A welding positioner's table spindle is driven by this gear, which also carries 300 A of welding current from spindle to contact ring; 300 a year. The datum is the flat underside of the spindle's head, 146 mm across. Below it the spindle is 99.96 mm in diameter, and the head has six M8 threads on a 124 mm circle. The pinion has 18 teeth of module 3, 20°, from 0 to 24 mm below the datum, at 162 mm centres. The copper ring, 148 to 242 mm across and 5 mm thick, goes under the gear. It has six M5 threads on a 164 mm circle, in line with the M8 ones. A fixed brush guide ends 28 mm below the datum, and a cover lies 8 mm above it. The table needs 370 N m, at up to 2 rpm.

Centres of 162 mm with an 18-tooth pinion make this a 90-tooth gear. It is 20 mm thick, so with the copper ring below it 3 mm remains to the brush guide. The tooth force is 370 / 0.135 = 2.74 kN, or 2,740 / (20 × 3 × 0.44) = 104 MPa at the tooth root. The slow, loaded teeth are still induction-hardened against wear.

The blank is laser-cut from C45 with six curved windows, which save 2.2 kg. The spokes between them carry the ring's screws. Both faces are turned, because the current crosses them and needs flat, bare metal.

The gear is bored to 100 mm, hobbed on that bore and finally ground there, so the teeth run true to the spindle. The M8 heads sink 8.6 mm into the underside, inside the ring's bore. The ring's screws enter from above, where a 5 mm head still clears the cover by 3 mm.

The model, in CadQuery:

```python
"""Table gear. z = 0 is its underside; the datum, the underside of the spindle's head, is at z = 20."""

from math import acos, cos, degrees, radians, sin, tan
import cadquery as cq

CLEAR = {3: 3.4, 4: 4.5, 5: 5.5, 6: 6.6, 8: 9, 10: 11}  # ISO 273 clearance holes


def polar(radius, angle):
    return radius * cos(radians(angle)), radius * sin(radians(angle))


def bolt_circle(diameter, count, start=0):
    return [polar(diameter / 2, start + 360 * k / count) for k in range(count)]


BACKLASH = 0.12  # off each wheel's teeth
TURN_MODULE = 3
GEAR_TEETH = 90
GEAR_T = 20
GEAR_WINDOW_R, GEAR_WINDOW_W, GEAR_WINDOW_ARC, GEAR_SPOKES = 99, 40, 16, 6
TABLE_BORE = 100
GEAR_SCREWS = bolt_circle(124, 6)
RING_SCREWS = bolt_circle(164, GEAR_SPOKES)


def spur_outline(module, teeth):
    """Involute teeth of 20 degrees, the first on +x."""
    pitch = module * teeth / 2
    base, root, tip = pitch * cos(radians(20)), pitch - 1.25 * module, pitch + module
    involute = lambda r: degrees(tan(acos(base / r)) - acos(base / r))
    half = lambda r: 90 / teeth - degrees(BACKLASH / 2 / pitch) + involute(pitch) - involute(r)
    middle = (root + tip) / 2
    outline = cq.Workplane("XY").moveTo(*polar(root, -half(root)))
    for k in range(teeth):
        at = 360 * k / teeth
        outline = (
            outline
            .threePointArc(polar(middle, at - half(middle)), polar(tip, at - half(tip)))
            .threePointArc(polar(tip, at), polar(tip, at + half(tip)))
            .threePointArc(polar(middle, at + half(middle)), polar(root, at + half(root)))
            .threePointArc(polar(root, at + 180 / teeth), polar(root, at + 360 / teeth - half(root)))
        )
    return outline.close()


COUNTERBORE = {8: (14.5, 8.6), 10: (17.5, 11)}  # for ISO 4762 heads: diameter, depth


def gear_windows():
    inner, outer = GEAR_WINDOW_R - GEAR_WINDOW_W / 2, GEAR_WINDOW_R + GEAR_WINDOW_W / 2
    windows = cq.Workplane("XY")
    for k in range(GEAR_SPOKES):
        middle = 360 * (k + 0.5) / GEAR_SPOKES
        start, end = middle - GEAR_WINDOW_ARC / 2, middle + GEAR_WINDOW_ARC / 2
        (x0, y0), (x1, y1) = polar(GEAR_WINDOW_R, start), polar(GEAR_WINDOW_R, end)
        (dx0, dy0), (dx1, dy1) = polar(GEAR_WINDOW_W / 2, start - 90), polar(GEAR_WINDOW_W / 2, end + 90)
        windows = (
            windows.moveTo(*polar(outer, start))
            .threePointArc(polar(outer, middle), polar(outer, end))
            .threePointArc((x1 + dx1, y1 + dy1), polar(inner, end))
            .threePointArc(polar(inner, middle), polar(inner, start))
            .threePointArc((x0 + dx0, y0 + dy0), polar(outer, start))
            .close()
        )
    return windows.extrude(GEAR_T)


gear = (
    spur_outline(TURN_MODULE, GEAR_TEETH)
    .extrude(GEAR_T)
    .cut(gear_windows())
    .faces("<Z")
    .workplane(origin=(0, 0, 0))
    .hole(TABLE_BORE)
    .pushPoints(RING_SCREWS)
    .hole(CLEAR[5])
    .pushPoints(GEAR_SCREWS)
    .cboreHole(CLEAR[8], *COUNTERBORE[8])
)

result = gear
```
